Two of these hold the front bumper of a 330 kg mower to its frame; 1,000 are needed a year.

- Datum: on the front face of the frame's front rail, at mid-height; one mount's datum lies 204 mm to the left of the machine's middle, the other's 204 mm to the right. The rail is a tube 50.8 mm square, with an outside radius of 5 mm at its corners.
- At each datum the rail has two sleeved cross holes for M8, 32 mm to each side at mid-height.
- The bumper's lower tube, 38.1 mm in diameter, runs across the machine with its axis 90 mm below the datum. Its front touches the plane of the rail's front face.
- A stub tube of 31.75 mm runs forward from the mount to a shield. Its axis is 14 mm above the datum, and its far end is closed by the shield.
- The bumper must come off for repair.
- Load: up to 1.8 kN rearward from the lower tube on one mount, when a tree meets the bumper at its side.
- Outdoors; the welded bumper is coated in one piece.

Rail and lower tube share a front plane, so one flat plate can lie against both. It is laser cut from 7.94 mm S235, with no folds.

The head is 98 mm wide, which leaves 17 mm from each bolt to the edge. It reaches 40 mm above the datum, giving the stub's weld 10 mm of plate all round. A 60 mm wide tail goes down to 10 mm below the lower tube's axis.

The tail bends where the rail's flat face ends and its lower corner begins, 69.6 mm above the tube's axis: 1.8 kN × 69.6 mm over a section modulus of 630 mm³ is 199 MPa, below the 235 MPa at which S235 yields. The plate pivots on that line, so the two bolts, 20.4 mm above it, pull 6.1 kN between them, which M8 holds easily.

Two 9 mm holes take the M8 bolts. A third, inside the stub's footprint, vents the stub, which would otherwise be a sealed tube in the coating oven.

The part in FreeCAD (millimetres):

```python
"""Bumper mount."""

import FreeCAD as App
import Part
from FreeCAD import Vector
from math import cos, radians, sin

T8 = 7.94
CLEAR = {3: 3.4, 4: 4.5, 5: 5.5, 6: 6.6, 8: 9, 10: 11, 12: 13.5, 16: 17.5}
RAIL_Z = 408
HEEL = (335, 318)
MOUNT_BOLTS = 64
STUB_Z = 422
MOUNT_TAIL = 60  # width of the mount where it reaches down to the bar


def ring(d, count, first=0):
    return [(d / 2 * cos(radians(first + k * 360 / count)), d / 2 * sin(radians(first + k * 360 / count))) for k in range(count)]


def rounded_plate(width, height, radius, y_min):
    box = Part.makeBox(width, height, T8, Vector(-width / 2, y_min, 0))
    corners = [e for e in box.Edges if e.BoundBox.ZLength > T8 / 2]
    return box.makeFillet(radius, corners)


def make_bumper_mount():
    head = rounded_plate(MOUNT_BOLTS + 34, 60, 6, -20)
    tail_length = RAIL_Z - HEEL[1] + 10
    tail = rounded_plate(MOUNT_TAIL, tail_length, 6, -tail_length)
    plate = head.fuse(tail).removeSplitter()
    for x, y in ring(MOUNT_BOLTS, 2) + [(0, STUB_Z - RAIL_Z)]:  # the middle hole vents the stub
        plate = plate.cut(Part.makeCylinder(CLEAR[8] / 2, T8 + 2, Vector(x, y, -1)))
    return plate


result = make_bumper_mount()
Part.show(result)
```
